- Fixed outer body of a cycloidal robot reducer; it takes the 1,000 N m reaction. 1,500 a year.
- Datum: lower face and axis, angles from +x.
- Thirty loose pins, 10 × 34.6 mm, stand on a 168 mm circle, the first at 0°. Discs push them with up to roughly 1.2 kN each, and the lobes sweep out to 83 mm radius.
- Two main bearings, 180 mm outside and 24 wide, sit above and below the pins with 35 mm between their outer rings, which thrust toward each other.
- An end plate closes each end. Its pilot enters the bearing bore by 2.3 mm; an O-ring, 184 × 2, seals it; four M8 screws (45°, then every 90°) reach 17 mm in.
- A 6 mm dowel, 9 mm deep, clocks each plate: 11.25° above, 33.75° below. All on a 202 mm circle.
- On that circle, eight M8 bolts pass through from 22.5°, and 8 mm dowels are reamed at 0° and 180°.
- Cable bracket: two M5 screws at −90°, 57 mm apart axially.
- Room: 245 mm across. Grooves can't be ground here.

This is a thick ring, and a solid blank would lose its whole middle to chips, so I sand cast it in ductile iron and turn it to 220 × 88 mm. Two 180 mm bores, 26.5 deep, leave a 35 mm land between them: the bearings thrust against it, and their outer rings keep the pins in.

Half-open grooves would need a grinder. Instead the thirty seats are drilled, bored and reamed as whole 10 mm holes, and the lathe then opens the land to 167 mm. Since the pins' circle is 168, each seat wraps just over half its pin: the mouth is 9.92 mm wide and the pin can't drop inward. The lobes pass the land by 0.5 mm.

The 88 mm height leaves each plate's pilot 0.2 mm short of its bearing. The O-ring grooves, 1.5 deep, fit between bore and bolt holes, with 1.15 mm of flat face left inside, after the bore's chamfer, and 2.15 outside. The bracket's M5 holes are blind, so no grease escapes there.

The model, in CadQuery:

```python
"""Pin housing."""

from math import cos, radians, sin, tan
import cadquery as cq

BREAK = 0.3
EDGE = 0.5
CORNER = 0.8  # radius in turned corners
DRILL_POINT = 140
TAP_DRILL = {5: 4.2, 6: 5, 8: 6.8, 10: 8.5}
REAM_STOCK = 0.2  # on the diameter
DRUM_D = 220
HOUSING_H = 88
BOLT_CIRCLE = 202
MOUNT_D, MOUNT_COUNT, MOUNT_START = 9, 8, 22.5  # for the robot's M8 bolts
SCREW_D = 8
SCREW_COUNT = 4
SCREW_START = 45
SCREW_THREAD_H, SCREW_DRILL_H = 20, 24  # the screws take thread lock and 20 N m
REAM_D, REAM_COUNT = 7.5, 2  # pilots for the robot's dowels
SIDE_D, SIDE_SPAN, SIDE_ANGLE = 5, 57, -90
SIDE_THREAD_H, SIDE_DRILL_H = 9, 12
DOWEL_D = 6
UPPER_DOWEL_ANGLE, LOWER_DOWEL_ANGLE = 11.25, 33.75  # unlike, so that each plate fits its own end only
DOWEL_REAM_H, DOWEL_DRILL_H = 10, 11  # in the housing
ORING_D, ORING_CORD, ORING_GROOVE_W, ORING_GROOVE_H = 184, 2, 2.7, 1.5
MAIN_OD = 180
RING_PINS = 30
RING_CIRCLE = 168
RING_PIN_D = 10
RING_BORE, RING_H = 167, 35  # the land of the housing that carries the pin seats


def polar(radius, angle):
    return radius * cos(radians(angle)), radius * sin(radians(angle))


def circle_of(diameter, count, start=0):
    return [polar(diameter / 2, start + 360 * k / count) for k in range(count)]


MOUNT_AT = circle_of(BOLT_CIRCLE, MOUNT_COUNT, MOUNT_START)
SCREW_AT = circle_of(BOLT_CIRCLE, SCREW_COUNT, SCREW_START)
REAM_AT = circle_of(BOLT_CIRCLE, REAM_COUNT)
UPPER_DOWEL_AT, LOWER_DOWEL_AT = polar(BOLT_CIRCLE / 2, UPPER_DOWEL_ANGLE), polar(BOLT_CIRCLE / 2, LOWER_DOWEL_ANGLE)
RING_PIN_AT = circle_of(RING_CIRCLE, RING_PINS)
SIDE_LEVELS = (HOUSING_H - SIDE_SPAN) / 2, (HOUSING_H + SIDE_SPAN) / 2


def turned(corners):
    """A turned piece, from corners (radius, z)."""
    return cq.Workplane("XZ").polyline(corners).close().revolve(360, (0, 0, 0), (0, 1, 0))


def point_height(diameter, angle=DRILL_POINT):
    return diameter / 2 / tan(radians(angle / 2))


def hole(diameter, depth, edge, core, core_depth):
    """A hole below z = 0 with a chamfered mouth. Its core goes on to core_depth and ends in a drill point."""
    return turned(
        [
            (0, 0),
            (diameter / 2 + edge, 0),
            (diameter / 2, -edge),
            (diameter / 2, -depth),
            (core / 2, -depth),
            (core / 2, -core_depth),
            (0, -core_depth - point_height(core)),
        ]
    )


BEARING_BORE_H = (HOUSING_H - RING_H) / 2
HOUSING_SECTION = [
    (MAIN_OD / 2, 0),
    (DRUM_D / 2, 0),
    (DRUM_D / 2, HOUSING_H),
    (MAIN_OD / 2, HOUSING_H),
    (MAIN_OD / 2, HOUSING_H - BEARING_BORE_H),
    (RING_BORE / 2, HOUSING_H - BEARING_BORE_H),
    (RING_BORE / 2, BEARING_BORE_H),
    (MAIN_OD / 2, BEARING_BORE_H),
]
ORING_GROOVE_R = (ORING_D + ORING_CORD) / 2

housing = (
    turned(HOUSING_SECTION)
    .faces("|Z exc (<Z or >Z)")
    .edges(cq.selectors.RadiusNthSelector(-1))
    .fillet(CORNER)
    .faces("<Z or >Z")
    .edges()
    .chamfer(EDGE)
)

for diameter, places in ((RING_PIN_D, RING_PIN_AT), (MOUNT_D, MOUNT_AT), (REAM_D, REAM_AT)):
    housing = housing.cut(cq.Workplane("XY").pushPoints(places).circle(diameter / 2).extrude(HOUSING_H))

screw_hole = hole(SCREW_D, SCREW_THREAD_H, BREAK, TAP_DRILL[SCREW_D], SCREW_DRILL_H)
dowel_hole = hole(DOWEL_D, DOWEL_REAM_H, BREAK, DOWEL_D - REAM_STOCK, DOWEL_DRILL_H)
for x, y in SCREW_AT:
    housing = housing.cut(screw_hole.translate((x, y, HOUSING_H)))
    housing = housing.cut(screw_hole.mirror("XY").translate((x, y, 0)))
housing = housing.cut(dowel_hole.translate((*UPPER_DOWEL_AT, HOUSING_H)))
housing = housing.cut(dowel_hole.mirror("XY").translate((*LOWER_DOWEL_AT, 0)))

for z in (0, HOUSING_H - ORING_GROOVE_H):
    housing = housing.cut(
        cq.Workplane("XY", origin=(0, 0, z))
        .circle(ORING_GROOVE_R + ORING_GROOVE_W / 2)
        .circle(ORING_GROOVE_R - ORING_GROOVE_W / 2)
        .extrude(ORING_GROOVE_H)
    )

side_hole = hole(SIDE_D, SIDE_THREAD_H, BREAK, TAP_DRILL[SIDE_D], SIDE_DRILL_H).rotate((0, 0, 0), (0, 1, 0), 90)
for z in SIDE_LEVELS:
    housing = housing.cut(side_hole.translate((DRUM_D / 2, 0, z)).rotate((0, 0, 0), (0, 0, 1), SIDE_ANGLE))

result = housing
```
